Nine leads and an air line reach the elbow of a robot arm in a corrugated conduit and must turn into the elbow housing through a 32 mm hole. This fitting makes that corner. With the hole's centre as datum, the housing has a flat face with M5 threads, 11 mm deep, at (-23, 22), (-23, -22) and (23, 22) mm; the conduit's end fitting has an M32 x 1.5 thread 11 mm long and a 41 mm hexagon, and must point toward -x at 40° to the face, its seat centred 18.5 mm to the -x side and 68 mm out. Oil and scale must stay out, the conduit tugs as the arm moves, and a fitter has to coax the leads round the bend. Yearly need: 400.

The hard feature is a fine thread on a slanted face, and it needs machining however the body is made. At 400 a year I therefore mill the whole piece from a 6061 block, 64 x 60 x 84 mm, from both ends. A further set-up holds it on an angle plate for the slanted face and the M32 thread.

A flat-bottomed room, 40 mm across and 58 deep, opens over the housing's 32 mm hole and gives the leads space to turn. It leaves 10 mm of wall at the sides. The M32 thread is 13 mm deep, for the fitting's 11, and breaks into this room.

An M16 hole in the top, closed by a plug, lets in a hook that pulls the leads round the corner.

The three M5 screws sit in deep counterbores 41 mm above the face, so screws of 50 mm reach the housing. Two of the counterbores also cut the slanted face, and leave a seat only 2.1 mm wide beside the M32 thread; the foot has no groove for a seal. To keep oil out, I therefore have the foot bedded in sealant, and the conduit fitting's seat and thread coated with it. The M16 plug goes in with thread sealant, and the three screws with thread locker, which also stops oil that gathers in their counterbores. The conduit fitting stands in the way of two of the screws, so whoever takes the inlet off must unscrew it first, and afterwards clean both joints and seal them afresh.

CAD program (CadQuery, mm):

```python
"""Conduit inlet."""

import math
import cadquery as cq

TAP_DRILL = {3: 2.5, 4: 3.3, 5: 4.2, 6: 5, 8: 6.8, 10: 8.5, 12: 10.2, 16: 14, 32: 30.5}
CLEARANCE = {3: 3.4, 4: 4.5, 5: 5.5, 6: 6.6, 8: 9, 10: 11, 12: 13.5, 16: 18}
INLET_W = 60
INLET_L = 64
INLET_H = 84
INLET_SCREWS = [(-23, 22), (-23, -22), (23, 22)]
INLET_BORE, INLET_SOCKET, INLET_SLANT, INLET_SEAT = 40, (-18.5, 68), 40, 41
INLET_THREAD = 32
INLET_PLUG_X = 13
INLET_PLUG_M = 16

INLET_TILT = math.radians(90 - INLET_SLANT)
SOCKET = cq.Plane(
    origin=(INLET_SOCKET[0], 0, INLET_SOCKET[1]),
    xDir=(math.cos(INLET_TILT), 0, math.sin(INLET_TILT)),
    normal=(-math.sin(INLET_TILT), 0, math.cos(INLET_TILT)),
)

# Neither the foot nor the socket face has a seal groove: both are bedded in sealant
body = (
    cq.Workplane("XY")
    .box(INLET_L, INLET_W, INLET_H, centered=(True, True, False))
    .edges("|Z").fillet(9)
    .faces(">Z").edges().chamfer(2)
)

# wire room
body = body.cut(cq.Workplane("XY").circle(INLET_BORE / 2).extrude(58))

# screw holes and counterbores
body = (
    body.faces(">Z").workplane(origin=(0, 0, INLET_H))
    .pushPoints(INLET_SCREWS)
    .cboreHole(CLEARANCE[5], 9.5, INLET_H - INLET_SEAT)
)

# plug thread: a hook helps the leads round the corner through it
r, core = INLET_PLUG_M / 2, TAP_DRILL[INLET_PLUG_M] / 2
tip = core / math.tan(math.radians(59))
plug_thread = (
    cq.Workplane("XZ", origin=(INLET_PLUG_X, 0, INLET_H))
    .polyline([(0, -28 - tip), (core, -28), (core, -14), (r, -14), (r, 0), (0, 0)])
    .close()
    .revolve(360, (0, 0), (0, 1))
)
body = body.cut(plug_thread)

# socket face
body = body.cut(cq.Workplane(SOCKET).rect(80, 112).extrude(22))

# conduit thread: drills over 25 have a flat bottom
body = body.cut(cq.Workplane(SOCKET).circle(INLET_THREAD / 2).extrude(-13))
body = body.cut(cq.Workplane(SOCKET).circle(TAP_DRILL[INLET_THREAD] / 2).extrude(-36))

result = body
```
